A signal shaft has to turn at exactly the speed of a cam shaft 278 mm away, by ANSI 25 chain (pitch 6.35 mm, 8 mm wide, its plates 3 mm to each side of the pitch line). On the 45 mm cam shaft, which has a key 14 mm wide, the wheel sits between a cam's hub, 90 mm across, and a gear's hub, 80 mm across; a locknut clamps the whole row, these two must stay 13 mm apart, and the chain's middle lies 7 mm from the cam. At the signal shaft an equal wheel with its chain has 41 mm of radius; the chain only turns light signal dogs, the cam shaft runs half in oil, and 300 cam shafts are built a year.

The two hubs need a spacer and the chain needs a wheel in the same 13 mm, so one piece does both. Its hub is 13 mm long and passes the locknut's clamping force from gear to cam.

That hub is 60 mm across, which leaves 2.8 mm of steel outside the keyway's corners. The chain must run clear of it, which rules out a small wheel. With 36 the pitch radius is 36.4 mm, so the chain's inner edge passes 3.4 mm outside the hub. With 30 teeth the chain would foul it. At the signal shaft the chain reaches 39.4 mm, inside the 41 mm there, and equal wheels give the equal speed.

The teeth are 2.8 mm thick, to enter between the chain's plates. I turn the blank from C45, mill the teeth and broach the keyway. Light load and oil ask for no hardening, and blackening is enough.

CAD program (FreeCAD, mm):

```python
"""Cam sprocket, about its axis; z = 0 is the chain's middle, the cam's hub bears at z = -7 and the gear's at z = 6."""

import math
import FreeCAD as App
import Part
from FreeCAD import Vector

UP = Vector(0, 0, 1)
ORIGIN = Vector(0, 0, 0)
KEYS = {15: (5, 5, 3, 2.3), 28: (8, 7, 4, 3.3), 30: (8, 7, 4, 3.3), 45: (14, 9, 5.5, 3.8)}  # DIN 6885: width, height, depth in shaft, in hub
GLOBOID_HALF = 45
CAM_SEAT = 45
WHEEL_Y = (58, 84)
CHAIN_Y = 52
CHAIN_PITCH = 6.35
SPROCKET_TEETH = 36
SPROCKET_THICK = 2.8


def lead_in(z, d, size=1):
    """The chamfer at a bore's mouth."""
    r = d / 2
    return [
        Part.makeCone(r + size, r, size, Vector(0, 0, z[0])),
        Part.makeCone(r, r + size, size, Vector(0, 0, z[1] - size)),
    ]


def keyed_bore(shape, d, z):
    width, _, _, depth = KEYS[d]
    length = z[1] - z[0]
    shape = shape.cut(Part.makeCylinder(d / 2, length, Vector(0, 0, z[0])))
    for cone in lead_in(z, d):
        shape = shape.cut(cone)
    return shape.cut(Part.makeBox(d / 2 + depth, width, length, Vector(0, -width / 2, z[0])))


def sprocket_r(teeth):
    return CHAIN_PITCH / 2 / math.sin(math.pi / teeth)


def sprocket_teeth(teeth):
    """The toothed plate for ANSI 25 chain, centred on z = 0."""
    r = sprocket_r(teeth)
    plate = Part.makeCylinder(r + 1.6, SPROCKET_THICK, Vector(0, 0, -SPROCKET_THICK / 2))

    bottom, height = -SPROCKET_THICK, 2 * SPROCKET_THICK
    corners = [(-0.7, -1.5), (2, -2.9), (2, 2.9), (-0.7, 1.5), (-0.7, -1.5)]
    flanks = Part.Face(Part.makePolygon([Vector(r + x, y, bottom) for x, y in corners]))
    gap = Part.makeCylinder(1.7, height, Vector(r, 0, bottom))
    gap = gap.fuse(flanks.extrude(Vector(0, 0, height))).removeSplitter()

    return plate.cut([gap.rotated(ORIGIN, UP, k * 360 / teeth) for k in range(teeth)])


def make_cam_sprocket():  # its hub is the spacer between cam and gear
    z = (GLOBOID_HALF - CHAIN_Y, WHEEL_Y[0] - CHAIN_Y)
    hub = Part.makeCylinder(60 / 2, z[1] - z[0], Vector(0, 0, z[0]))
    sprocket = hub.fuse(sprocket_teeth(SPROCKET_TEETH)).removeSplitter()
    return keyed_bore(sprocket, CAM_SEAT, z).removeSplitter()


result = make_cam_sprocket()
Part.show(result)
```
